In a plate-loaded leg machine, the same end stop serves two places: it catches each swinging weight lever, and it limits the rocker that carries the knee pads.

- It mounts without tools or adhesive in the open end of a flat oval steel tube: outside 69.75 × 38 mm, bore 59.75 × 28 mm. At least 30 mm of bore is free.
- The lever meets it along a rounded edge of 25 mm radius, parallel to the oval's long side. The rocker presses it against a flat steel plate.
- Lever: 45 kg of plates landing at 1 m/s, about 22 J, then some 200 N at rest.
- Rocker: about 1 kN, held while the user kneels.
- It may stand up to 45 mm out of the tube; the tubes are cut to suit.
- Indoors, with sweat and disinfectant.
- Four on each machine, 1,200 a year.

Catching a lever quietly calls for rubber with some depth to give. I press the bumper from natural rubber in one piece, head and spigot together.

The head is the tube's own oval and stands 36 mm high, with a 5 mm radius round its face. Its outer 20 mm is solid, because the lever arrives on a narrow rounded edge that would punch into a thin skin. Behind that it is hollow, with walls of about 11 mm in the head and 6 mm in the spigot, so the head can also give as a whole. The hollow opens toward the spigot's end with 1° of draft, and the mould's core draws out that way.

The spigot is 20 mm long and 0.5 mm oversize on every side of the bore. That squeeze holds it without glue, and the hollow lets the spigot fold in slightly as it enters. A 2 mm chamfer starts it in the tube.

The model, in CadQuery:

```python
"""Bumper."""

import math

import cadquery as cq

SMALL = (69.75, 38)
HEAVY = 5  # wall of the tube that the spigot enters
BUMPER_H, BUMPER_END = 36, 20
BUMPER_DEEP, BUMPER_WALL, BUMPER_SQUEEZE = 20, 6, 0.5


def oval(inset=0):
    """The size of the flat oval, drawn in all round by the inset."""
    return [s - 2 * inset for s in SMALL]


bumper = (
    cq.Workplane("XY")
    .slot2D(*oval(), angle=90)
    .extrude(BUMPER_H)
    .faces(">Z").edges().fillet(5)
)

spigot = (
    cq.Workplane("XY")
    .slot2D(*oval(HEAVY - BUMPER_SQUEEZE), angle=90)
    .extrude(-BUMPER_DEEP)
)
bumper = bumper.union(spigot).faces("<Z").edges().chamfer(2)

# the hollow widens by 1 degree towards the open end
depth = BUMPER_H + BUMPER_DEEP
inset = HEAVY + BUMPER_WALL
hollow = (
    cq.Workplane("XY", origin=(0, 0, BUMPER_H - BUMPER_END))
    .slot2D(*oval(inset), angle=90)
    .workplane(offset=-depth)
    .slot2D(*oval(inset - depth * math.tan(math.radians(1))), angle=90)
    .loft(ruled=True)
)

result = bumper.cut(hollow)
```
